- Carries one rear motor of a quadcopter. Two a craft, 20,000 a year, one of them on the mirrored side.
- Datum: frame middle, x toward the tail, y outward, mm.
- Motor axis upright at (145.5, 168). Its foot is 27.5 across, with four M3 threads on a 19 circle, screwed from below. The shaft's end must be reachable from below.
- The root is clamped between two flat plates by M3 screws at (33, 26), (20.5, 26) and (15.25, 15.25).
- Three other roots fill the other quadrants, so this part keeps to positive x and y. A 22 mm round opening at the datum stays clear.
- A flat brace lies on top, with M3 screws from above at (88, 111.5) and (93.5, 118). They must tighten without a tool below.
- Three motor leads, 2.2 across, run along the top.
- Load: 38 N upward at the motor. Hard landings happen.

This is a cantilever, 181 mm from the motor to the outer root screw. The moment is 38 x 181 = 6,880 N mm. At that screw the arm is 19.3 mm wide less a 3.2 mm hole, so 5 mm of thickness gives 103 MPa. Aluminium 7075-T6 yields near 480 MPa.

The width grows from 13.6 mm behind the motor toward the root, as the moment does. The motor end is drawn close round its four screws, with a tip that reaches 25 mm past the axis and a 10 mm hole under the shaft.

The arm is blanked in a die. Its nine screw and nut holes are drilled in a jig, being narrower than the sheet is thick. Tumbling and anodising follow.

A side lug takes two clinch nuts for the brace. The flat blank turned over serves the other side; only the face the nuts are pressed into differs. The root is cut straight along y = 0, 0.1 mm short of that line, and faces its mirrored twin there. It does not reach x = 0: its rounded corner at the 22 mm opening ends 2.5 mm short.

CAD program (CadQuery, mm):

```python
"""Rear arm. Here the motor axis is the origin, the root lies toward -x and the underside is z = 0; "frame" brings places from the frame's datum into these axes."""

import math
import cadquery as cq

ARM_T = 5
REAR_MOTOR, REAR_ANGLE = (145.5, 168), 50
REAR_POST = (33, 26)
REAR_BOLT = (20.5, 26)
REAR_BRACE = [(88, 111.5), (93.5, 118)]
STACK = 30.5  # the standard 30.5 mm square of flight boards
M3_HOLE = 3.2
PRESS_HOLE = 4.2  # M3 self-clinching nut
BOSS_R = 4.8  # the least edge round such a nut
STACK_WINDOW = 22  # through both plates and the arms' roots
MOTOR_CIRCLE = 19  # the standard 19 mm motor foot, four M3
MOTOR_LOBE_R = 4.7
SHAFT_HOLE = 10
ARM_TIP, ARM_TIP_R = 25, 4
ARM_NECK, ARM_NECK_W, ARM_NECK_R = 28, 13.6, 30
ARM_TAPER = 0.0185  # half width gained in a millimetre
ARM_BLANK = 230
LUG_R, LUG_BLEND = BOSS_R, ARM_T / 2
ROOT_GAP, ROOT_R = 0.2, ARM_T / 2  # the gap is to the mirrored twin's root, across y = 0 of the frame


def mirrored(half):
    return half + [(x, -y, r) for x, y, r in reversed(half) if y]


def taut(circles):
    """The closed line drawn counter-clockwise round the circles."""
    pairs = list(zip(circles, circles[1:] + circles[:1]))
    ways = [math.atan2(b[1] - a[1], b[0] - a[0]) + math.asin((a[2] - b[2]) / math.dist(a[:2], b[:2])) for a, b in pairs]
    touch = lambda c, way: (c[0] + c[2] * math.sin(way), c[1] - c[2] * math.cos(way))
    line = cq.Workplane("XY").moveTo(*touch(circles[0], ways[-1]))
    for (a, b), before, way in zip(pairs, ways[-1:] + ways, ways):
        hand = math.copysign(1, a[2])
        wrap = hand * (hand * (way - before) % math.tau)
        line = line.threePointArc(touch(a, before + wrap / 2), touch(a, way)).lineTo(*touch(b, way))
    return line.close()


def arm_half_width(distance):
    return ARM_NECK_W / 2 + (distance - ARM_NECK) * ARM_TAPER


frame = cq.Location(cq.Vector(*REAR_MOTOR), cq.Vector(0, 0, 1), REAR_ANGLE).inverse
local = lambda p: (frame * cq.Location(cq.Vector(*p))).toTuple()[0][:2]
lobe = MOTOR_CIRCLE / 2 / math.sqrt(2)
head = [(ARM_TIP - ARM_TIP_R, 0, ARM_TIP_R), (lobe, lobe, MOTOR_LOBE_R), (0, 3 * MOTOR_LOBE_R, -MOTOR_LOBE_R), (-lobe, lobe, MOTOR_LOBE_R),
        (-ARM_NECK, ARM_NECK_W / 2 + ARM_NECK_R, -ARM_NECK_R), (-ARM_BLANK, arm_half_width(ARM_BLANK) - 1, 1)]
root_holes = [local(REAR_POST), local(REAR_BOLT), local((STACK / 2, STACK / 2))]
lugs = [local(p) for p in REAR_BRACE]

# arm with the brace lugs blended into its side
lug_middle = ((lugs[0][0] + lugs[1][0]) / 2, (lugs[0][1] + lugs[1][1]) / 2)
lug = cq.Workplane("XY").pushPoints([lug_middle]).slot2D(math.dist(*lugs) + 2 * LUG_R, 2 * LUG_R).extrude(ARM_T)
lug_corners = cq.selectors.BoxSelector(
    (lugs[0][0] - 2 * LUG_R, 0, 0),
    (lugs[1][0] + 2 * LUG_R, lug_middle[1] + 1, ARM_T),
)
part = taut(mirrored(head)).extrude(ARM_T).union(lug)
part = part.edges("|Z").edges(lug_corners).fillet(LUG_BLEND)

# root, trimmed to its quarter of the frame and round the stack window
quarter = (
    cq.Workplane(cq.Plane(frame))
    .center(ARM_BLANK + ROOT_GAP / 2, ARM_BLANK + ROOT_GAP / 2)
    .rect(2 * ARM_BLANK, 2 * ARM_BLANK)
    .extrude(ARM_T)
)
window = cq.Workplane(cq.Plane(frame)).circle(STACK_WINDOW / 2).extrude(ARM_T)
part = part.intersect(quarter).cut(window)
part = part.edges("|Z").filter(lambda e: e.Center().x < root_holes[0][0]).fillet(ROOT_R)

# holes
shaft_hole = cq.Workplane("XY").circle(SHAFT_HOLE / 2).extrude(ARM_T)
motor_holes = cq.Workplane("XY").rarray(2 * lobe, 2 * lobe, 2, 2).circle(M3_HOLE / 2).extrude(ARM_T)
result = (
    part.cut(shaft_hole)
    .cut(motor_holes)
    .pushPoints(root_holes)
    .circle(M3_HOLE / 2)
    .cutBlind(ARM_T)
    .pushPoints(lugs)
    .circle(PRESS_HOLE / 2)
    .cutBlind(ARM_T)
)
```
